Please design the covering of a gabled cabin roof, as one piece that repeats five times along it. That makes 750 a year.

The ridge lies 275 mm above the wall tops. The roof falls evenly to 85 mm at the eaves, 1650 mm to either side, where a 2 mm fascia closes it. Lengthwise it fills the space between two gable plates, from 98 mm before the cabin's left wall face to 6098 mm beyond that face.

Underneath run six purlins, 40 mm wide, at 200, 700 and 1200 mm on either side of the ridge. Four inner rafters, 3 mm plates on edge, cross below at 1204, 2388, 3572 and 4756 mm from the left wall face. They have no top flange, and rely on your part to be one. Their joints to it must be reachable from an open edge while the roof is being laid.

Snow is 2.5 kN/m². The roof must shed driving rain without upkeep.

Each sheet runs from eave to eave in one piece, so the ridge is a shallow 13° bend instead of a joint that could leak. It is laser-cut from 2 mm S235 and folded once.

Between purlins 500 mm apart, snow bends a metre's width with 2500 x 0.5² / 8 = 78.1 N·m. Over 667 mm³ that is 117 MPa; a 1.5 mm sheet would see 208.

Dividing the 6196 mm roof by five gives a width of 1239 mm, which comes out of standard 1250 mm coil. The blank is 3318 mm long, so the coil is cut to 3330 mm; stock sheets of 2500 or 3000 mm are too short. It also puts the seams close to the rafters. Laid from the middle outward, every inner rafter lies 8 to about 100 mm behind an edge that is still open, so a welder can reach it.

Stitch welds to those rafters make the sheet their top flange, and spot welds hold it to the purlins. The seams between sheets, and the edges at fascias and gables, are welded along their whole length to keep the rain out. It must therefore be weldable steel. Paint goes on after welding.

CAD program (build123d, mm):

```python
"""Roof sheet. x counts from its own left edge, y from the ridge and z from the wall tops."""

import math
from build123d import *

LENGTH = 6000
WIDTH = 3100
WALL_TOP = 2650
SHEET = 2
OVERHANG = 100
FASCIA_H = 85
RIDGE_Z = 2925
ROOF_HALF, ROOF_L = WIDTH / 2 + OVERHANG, LENGTH + 2 * (OVERHANG - SHEET)
ROOF_SLOPE = (RIDGE_Z - WALL_TOP - FASCIA_H) / ROOF_HALF
ROOF_BAYS = 5
X, Y, Z = Vector(1, 0, 0), Vector(0, 1, 0), Vector(0, 0, 1)


def outline(points):
    """A closed sketch through (u, v) corners; (u, v, radius) is a rounded one."""
    spots, corners = [Vector(*p[:2]) for p in points], []
    for k, (point, at) in enumerate(zip(points, spots)):
        back, on = (spots[k - 1] - at).normalized(), (spots[(k + 1) % len(spots)] - at).normalized()
        radius, half = point[2] if len(point) > 2 else 0, math.radians(back.get_angle(on)) / 2
        reach = radius / math.tan(half)
        corners.append([at + back * reach, at + (back + on).normalized() * (radius / math.sin(half) - radius), at + on * reach] if radius else [at])
    sides = [Edge.make_line(a[-1], b[0]) for a, b in zip(corners[-1:] + corners, corners) if (b[0] - a[-1]).length > 1e-6]
    with BuildSketch() as sketch:
        make_face(sides + [Edge.make_three_point_arc(*corner) for corner in corners if len(corner) > 1])
    return sketch.sketch


def folded(points, t):
    """The section of a folded sheet: one face follows the points, the metal lies to their left. Inside radii are t, or a point's third number."""
    spots = [Vector(*p[:2]) for p in points]
    lefts = [Z.cross(b - a).normalized() for a, b in zip(spots, spots[1:])]
    near, far = [], []
    for point, at, a, b in zip(points, spots, lefts[:1] + lefts, lefts + lefts[-1:]):
        inside, turn = point[2] if len(point) > 2 else t, a.cross(b).Z
        radii = (0, 0) if abs(turn) < 1e-9 else (inside + t, inside) if turn > 0 else (inside, inside + t)
        other = at + (a + b) * (t / (1 + a.dot(b)))
        near.append((at.X, at.Y, radii[0]))
        far.append((other.X, other.Y, radii[1]))
    return outline(near + far[::-1])


def prism(sketch, axis, ends, mode=Mode.ADD):
    """Extrudes a sketch between two ends along X (drawn in y, z), Y (in x, z) or Z (in x, y)."""
    plane = Plane.YZ if axis == X else Plane.XZ if axis == Y else Plane.XY
    extrude(Pos(axis * ends[0]) * plane.location * sketch, ends[1] - ends[0], dir=axis, mode=mode)


def roof_height(y, under=0):
    """The height of the roof's top, or of a plane that lies so far under it."""
    return RIDGE_Z - WALL_TOP - abs(y) * ROOF_SLOPE - under * math.hypot(1, ROOF_SLOPE)


with BuildPart() as piece:
    prism(folded([(y, roof_height(y)) for y in (ROOF_HALF - SHEET, 0, SHEET - ROOF_HALF)], SHEET), X, (0, ROOF_L / ROOF_BAYS))

result = piece.part
```
